A robot's turret turns on a fixed base. This part ends its travel at 171° either way if the controller fails, and is the piece that gives way in a crash.

- It sits in a reamed 20 mm socket, 36 deep, that opens downward in the turret 126 mm from the turning axis. An M6 set screw presses on it from the side, 18 mm up the socket.
- It meets a lug on the base, centred on the radius opposite its middle position. The lug is 24 mm wide at its top and 25 at its foot. Its top lies 55 mm below the socket's mouth, and the ledge it stands on 66 mm below.
- It must hold the drive's peak of 1,225 N m without bending, and must bend before the lug sees 25 kN.
- Fitters replace it on site. 1,500 a year, plus spares.

At the drive's peak the pin takes 1,225 / 0.126 = 9.7 kN, about 60 mm below its socket. A 20 mm pin then sees 9.7 kN × 60 mm / 785 mm³ = 740 MPa. That calls for heat-treated 42CrMo4, which can be tempered to yield near 900. It bends fully at 900 MPa × 1,333 mm³ / 60 mm = 20 kN, below the lug's limit.

At 171° the pin's centre is 126 × sin 9° = 19.7 mm from the lug's middle. The lug takes 12.5 of that, so the tip may be only 14 mm thick. It is so for 10 mm, then widens over 5 mm to the full diameter, because the bending moment grows toward the socket.

Length is 100 mm: 36 in the socket and 64 below it, which leaves 2 mm over the ledge and 9 mm of overlap with the lug. The pin is turned from bar, ground to slide into the socket with 0.04 mm of play, and blackened.

CAD program (FreeCAD, mm):

```python
"""Stop pin, upright as fitted: z = 0 is the tip's lower end, and the socket's mouth lies at z = 64."""

import FreeCAD as App
import Part
from FreeCAD import Vector

LEAD_IN = 0.5
SLIP = 0.04  # play of a pilot, taken off the shaft
STOP_PIN_D = 20
STOP_PIN_LENGTH = 100
STOP_TIP_D, STOP_TIP = 14, 10  # the short tip leaves room for a wide lug


def half_section(points):
    """The (r, z) sketch of a round piece."""
    corners = [Vector(r, 0, z) for r, z in points]
    return Part.Face(Part.makePolygon(corners + corners[:1]))


STOP_PIN_R = (STOP_PIN_D - SLIP) / 2
STOP_PIN = [
    (STOP_TIP_D / 2 - LEAD_IN, 0),
    (STOP_TIP_D / 2, LEAD_IN),
    (STOP_TIP_D / 2, STOP_TIP),
    (STOP_PIN_R, STOP_TIP + 5),
    (STOP_PIN_R, STOP_PIN_LENGTH - LEAD_IN),
    (STOP_PIN_R - LEAD_IN, STOP_PIN_LENGTH),
    (0, STOP_PIN_LENGTH),
    (0, 0),
]

result = half_section(STOP_PIN).revolve(Vector(0, 0, 0), Vector(0, 0, 1), 360)
Part.show(result)
```
